- Hides the hinge shafts, cables and two Wi-Fi antennas along a laptop lid's lower edge. Radio must pass through it.
- Datum: middle of its seat, a flat tongue 240 x 10.5 mm; z upward.
- Flat shaft tails stand inside near both ends, up to z = 6.0, from y = -2.0 to 1.6.
- Shafts, 2.6 mm thick and 3 high, leave through both ends at y = -0.7, z = 3.7. Cables up to 2.3 mm thick leave on their +y side.
- Four barbs lie below the seat at x = -90, -20, 10 and 76, in pockets 7 mm wide and 3.4 deep. Each stands out 0.8 mm from a wall 0.7 mm off the centreline, with its lip 1.7 mm below the seat. They are 3 mm wide, the one at -20 is 3.6. The outer two face opposite to the inner two.
- It swings with the lid in a trough of 10 mm radius about the shafts.
- Pushed on by hand, removable for service; 200,000 a year.

Metal would blind the antennas, so this is a PC-ABS moulding: a channel with closed ends, 1 mm walls and 1 degree of draft, open along the pull.

It is 7.7 mm high. The arched roof then passes the shaft tails' upper corners with just under 0.2 mm to spare, and the channel stays inside the trough.

Four loops, 6 x 1 mm, hang from the roof and reach 3 mm below the edge. Hung from there, each has about 9 mm to bend. Passing a barb moves it 0.6 mm, a strain of 1.5 × 1 × 0.6 / 9² = 1.1%, which the plastic stands. The eyes are 3.8 mm wide and 2 high. On the 3.6 mm barb that leaves 0.1 mm a side and locates the cover endwise. The uneven spacing lets it go on one way only.

Each end has an opening about 6.7 mm wide and 5.7 high for shaft and cables. One slide in the mould forms the eyes.

CAD program (CadQuery, mm):

```python
"""Hinge cover."""

from math import cos, radians, sin
import cadquery as cq

WALL = 1
DRAFT = 1
CHANNEL_LENGTH = 240
CHANNEL_WIDTH = 10.5
CHANNEL_HEIGHT = 7.7
END_NOTCH = [(-2.6, 0, 0), (4.1, 0, 0), (3.6, 5.7, 2.2), (-2.3, 5.7, 0.5)]  # y, z, radius
LOOPS, LOOP, LOOP_DROP, LOOP_EYE = (-90, -20, 10, 76), (6, 1), 3, (3.8, 2)  # snap loops, uneven so that it goes on one way only


def arch(inset):
    """The solid form of the hinge cover, inset by so much."""
    half, lean = CHANNEL_WIDTH / 2 - inset, radians(DRAFT)
    radius = (half * cos(lean) - (CHANNEL_HEIGHT - inset) * sin(lean)) / (1 - sin(lean))
    y, z = radius * cos(lean), CHANNEL_HEIGHT - inset - radius * (1 - sin(lean))
    profile = (
        cq.Workplane("YZ")
        .workplane(offset=-CHANNEL_LENGTH)
        .polyline([(-y, z), (-half, 0), (half, 0), (y, z)])
        .threePointArc((0, CHANNEL_HEIGHT - inset), (-y, z))
        .close()
        .extrude(2 * CHANNEL_LENGTH)
    )
    return (
        cq.Workplane("XY")
        .rect(CHANNEL_LENGTH - 2 * inset, 2 * half + 2)
        .extrude(CHANNEL_HEIGHT + 1, taper=DRAFT)
        .intersect(profile)
    )


def loop_eyes(reach=1):
    """The eyes of the hinge cover's snap loops."""
    return (
        cq.Workplane("XY", origin=(0, -LOOP[1], -LOOP_EYE[1]))
        .pushPoints([(x, 0) for x in LOOPS])
        .box(LOOP_EYE[0], LOOP[1] + reach, LOOP_EYE[1], centered=(True, False, False))
    )


def end_notches():
    """Where shafts and cables leave the hinge cover."""
    notch = (
        cq.Workplane("YZ")
        .workplane(offset=-2 * WALL)
        .polyline([c[:2] for c in END_NOTCH])
        .close()
        .extrude(4 * WALL)
    )
    for y, z, radius in END_NOTCH:
        if radius:
            notch = notch.edges(cq.selectors.NearestToPointSelector((0, y, z))).fillet(radius)
    return notch.translate((-CHANNEL_LENGTH / 2, 0, 0)).union(notch.translate((CHANNEL_LENGTH / 2, 0, 0)))


loops = (
    cq.Workplane("XY", origin=(0, 0, -LOOP_DROP))
    .pushPoints([(x, 0) for x in LOOPS])
    .rect(*LOOP)
    .extrude(LOOP_DROP + CHANNEL_HEIGHT - WALL / 2, taper=-DRAFT / 2)
)

cover = (
    arch(0)
    .edges()
    .filter(lambda e: abs(e.Center().x) > CHANNEL_LENGTH / 4 and e.Center().z > 0.1)
    .fillet(WALL / 2)
    .cut(arch(WALL))
    .cut(end_notches())
    .union(loops)
    .cut(loop_eyes())
)

result = cover
```
